This sliding table carries a fixture and is also the airtight floor of the suction box between the two. 120 a year.

Datum: middle of the underside, x right, y rear.

- Four guide blocks below, centred at (±145, ±90), each with M4 threads on a 26 mm square.
- Ball-nut housing below, M5 threads at (±20, ±12).
- Suction pipe below at (80, 0): 46 mm bore, flange screws M4 on 46 x 66 mm.
- Box walls above, 12 mm wide, 340 x 390 mm outside. M4 screws at x = ±164, y = ±50 and ±170, and at y = ±189, x = 0 and ±120.
- Two 6 mm locating pins at (60, ±189), and an M4 support post at (0, 0), above.
- Sensor flag on the left edge: two M3 screws, 10 mm apart, 6 mm up.
- Load: 5 kg, accelerated at 10 m/s², and 3.5 kPa of suction above the table.

Everything bolts to one flat plate, so I mill it from precision plate, whose faces are already flat. 6061-T6 keeps the moving mass down: 340 x 390 x 12 mm weighs about 4.3 kg.

Suction lifts the middle of the plate. As a strip across the 290 mm between the rails, 12 mm of aluminium bows about 0.03 mm under 3.5 kPa.

The thickness also serves the screws. Heads for the guide blocks and the nut housing sink below the top face. The M4 threads are 8.2 mm deep and blind, and so are the 8 mm deep pin holes, so none of them leaks air. The guide-block and nut-housing holes go right through and rely on their screw heads to close them.

The outer guide-block screws lie partly under the box walls, so the walls go on last and come off first.

Both pin holes are right of the middle, so a fixture made to them fits one way only.

CAD program (CadQuery, mm):

```python
"""Table."""

import cadquery as cq

BOTH = (-1, 1)
PITCH = {3: 0.5, 4: 0.7, 5: 0.8, 6: 1, 8: 1.25, 10: 1.5, 16: 2}
CLEAR = {3: 3.4, 4: 4.5, 5: 5.5, 6: 6.6, 8: 9, 10: 11}
COUNTERBORE = {3: 6.5, 4: 8, 5: 9.5, 6: 11, 8: 14}
BLOCK_HOLES = 26
HOUSING_HOLES = (24, 40)
SLIDE_T, PLATE_THREAD = 12, 8.2
FLAG_HOLES = 10
Y_GAUGE = 290
Y_BLOCKS = 180
TABLE_W, TABLE_L, WALL_T, WALL_H = 340, 390, 12, 16
LONG_WALL_SCREWS = (-170, -50, 50, 170)
SHORT_WALL_SCREWS = (-120, 0, 120)
JIG_DOWEL = 60
JIG_DOWEL_L = 26
JIG_DOWEL_PROUD = 3
JIG_DOWELS = [(JIG_DOWEL, s * (TABLE_L - WALL_T) / 2) for s in BOTH]
HOSE_D = 50
HOSE_WALL = 2
PORT_X = 80
PORT_HOLES = (46, 66)


def span(size, middle=0):
    return middle - size / 2, middle + size / 2


def four(dx, dy, x=0, y=0):
    return [(x + a * dx / 2, y + b * dy / 2) for a in BOTH for b in BOTH]


def tapped(m, depth):
    """Blind threads, drilled three pitches deeper."""
    return round(m - PITCH[m], 1), m, depth, depth + 3 * PITCH[m]


def counterbored(m, sink):
    return CLEAR[m], COUNTERBORE[m], sink


def block_holes(along, gauge):
    return [hole for x, y in four(along, gauge) for hole in four(BLOCK_HOLES, BLOCK_HOLES, x, y)]


def wall_screws():
    return ([(x, y) for x in span(TABLE_W - WALL_T) for y in LONG_WALL_SCREWS]
            + [(x, y) for y in span(TABLE_L - WALL_T) for x in SHORT_WALL_SCREWS])


result = (
    cq.Workplane("XY")
    .box(TABLE_W, TABLE_L, SLIDE_T, centered=(True, True, False))
    .faces(">Z").workplane(origin=(0, 0, 0))
    .pushPoints(block_holes(Y_GAUGE, Y_BLOCKS))
    .cboreHole(*counterbored(4, 4.5))
    .faces(">Z").workplane(origin=(0, 0, 0))
    .pushPoints(four(*HOUSING_HOLES[::-1]))
    .cboreHole(*counterbored(5, 5.5))
    .faces(">Z").workplane(origin=(PORT_X, 0, 0))
    .hole(HOSE_D - 2 * HOSE_WALL)
    .faces("<Z").workplane(origin=(0, 0, 0))
    .pushPoints(four(*PORT_HOLES, x=PORT_X))
    .cboreHole(*tapped(4, PLATE_THREAD))
    .faces(">Z").workplane(origin=(0, 0, 0))
    .pushPoints([*wall_screws(), (0, 0)])
    .cboreHole(*tapped(4, PLATE_THREAD))
    .faces(">Z").workplane(origin=(0, 0, 0))
    .pushPoints(JIG_DOWELS)
    .hole(6, JIG_DOWEL_L - JIG_DOWEL_PROUD - WALL_H + 1)
    .faces("<X").workplane(origin=(0, 0, SLIDE_T / 2))
    .pushPoints([(y, 0) for y in span(FLAG_HOLES)])
    .cboreHole(*tapped(3, 8))
)
```
